Design the rod that carries the thrust of a compact air cylinder to its tooling. Distances are from the outer end.
- It slides, greased, in an 8.025 mm bore and through a lip seal for 8 mm. At assembly the seal goes on over the outer end.
- Piston: front face at 27, 6.5 thick, with a 5 mm hole that widens at the back to 7.2 over the last 1.1 mm. The joint must be airtight and permanent, and nothing may stand out behind the piston.
- Tooling: an M4 screw enters 6.9 and is locked by a nut on the outer end. A spanner must hold the rod meanwhile; only 3.5 mm is then outside.
- Push 201 N, pull 151 N, and a blow of about 0.038 J when the piston stops extended.
- Indoor air, some moisture in the supply.
- Yearly need: 50,000.

Moist air and a running seal call for a stainless surface, so I turn 304 bar and grind it to 7.96 mm, which leaves 0.065 of play.

The end is tapped M4 for 10 mm and drilled to 11.5, so the screw's 6.9 lies in full thread. Two flats 6 mm apart and 3.2 long fit the exposed length and leave 1 mm of wall beside the thread. They run out in a 2 mm radius, and the nose has a 30° ramp, so the seal can slide over both.

At 27 mm the rod steps down to a 5.025 spigot, a press fit that seals in the 5 mm hole. The tail is then riveted into the countersink, 0.9 high, which ends 0.2 below the piston's back. The pull shears it over π x 5.03 x 0.9 = 14 mm², about 11 MPa. The blow at the stop has to be tested.

The part in CadQuery (millimetres):

```python
"""Rod."""

import math
import cadquery as cq

M4 = 4
M4_CORE = 3.3
EDGE = 0.15  # broken edge of small turned pieces
DRILL_POINT = 140
STROKE = 15
TRAVEL = STROKE + 0.3  # between the stops: the stroke is sold as +1.0/0, so no cylinder may fall short of it
BODY_LENGTH = 18.5 + STROKE
REAR_WALL = 3.5
BORE_DEPTH = BODY_LENGTH - REAR_WALL
RING_GROOVE_W = 1.1
RING_LIP = 1.5
COLLAR_AT = RING_LIP + RING_GROOVE_W
ROD_BORE = 8
COLLAR_LENGTH = 5.6
PISTON_AT = COLLAR_AT + COLLAR_LENGTH + TRAVEL
PISTON_LENGTH = BORE_DEPTH - PISTON_AT
PISTON_HOLE, PISTON_SINK = 5, 1.1  # the countersink takes the rod's riveted tail
ROD_D, ROD_OUT = ROD_BORE - 0.04, 3.5
ROD_LENGTH = ROD_OUT + PISTON_AT
ROD_RAMP, ROD_RAMP_ANGLE = 1, 30
ROD_FLATS, ROD_FLAT_LENGTH, ROD_FLAT_R = 6, 3.2, 2
ROD_TAPPED, ROD_DRILLED = 10, 11.5  # M4 x 0.7: 8 mm of full thread, and the tap's lead
SPIGOT_D = PISTON_HOLE + 0.025  # airtight press fit
RIVET_HEAD = 0.9


def tan(degrees):
    return math.tan(math.radians(degrees))


def point_length(d):
    return d / 2 / tan(DRILL_POINT / 2)


def revolved(*section):
    """Turns a half section, given as (diameter, z), about Z."""
    half = cq.Workplane("XZ").polyline([(d / 2, z) for d, z in section]).close()
    return half.revolve(360, (0, 0, 0), (0, 1, 0))


def turned(*contour):
    """All that lies between a contour and the axis."""
    return revolved((0, contour[0][1]), *contour, (0, contour[-1][1]))


ROD_NOSE_D = ROD_D - 2 * ROD_RAMP * tan(ROD_RAMP_ANGLE)
RIVET_AT = PISTON_SINK - PISTON_LENGTH - ROD_LENGTH
ROD_TAIL = [(SPIGOT_D, RIVET_AT), (SPIGOT_D + 2 * RIVET_HEAD, RIVET_AT - RIVET_HEAD)]  # riveted into the piston's countersink

rod = turned((ROD_NOSE_D, 0), (ROD_D, -ROD_RAMP), (ROD_D, EDGE - ROD_LENGTH), (ROD_D - 2 * EDGE, -ROD_LENGTH), (SPIGOT_D, -ROD_LENGTH), *ROD_TAIL)
thread = revolved((0, 0), (M4 + 2 * EDGE, 0), (M4, -EDGE), (M4, -ROD_TAPPED), (M4_CORE, -ROD_TAPPED), (M4_CORE, -ROD_DRILLED), (0, -ROD_DRILLED - point_length(M4_CORE)))

# spanner flats, which run out in a radius that the rod seal can pass
flats = (
    cq.Workplane("XZ")
    .pushPoints([(ROD_FLATS / 2 + ROD_BORE / 2, 0), (-ROD_FLATS / 2 - ROD_BORE / 2, 0)])
    .rect(ROD_BORE, 2 * (ROD_FLAT_LENGTH + ROD_FLAT_R))
    .extrude(ROD_BORE, both=True)
    .edges("|Y")
    .fillet(ROD_FLAT_R)
)

result = rod.cut(thread).cut(flats)
```
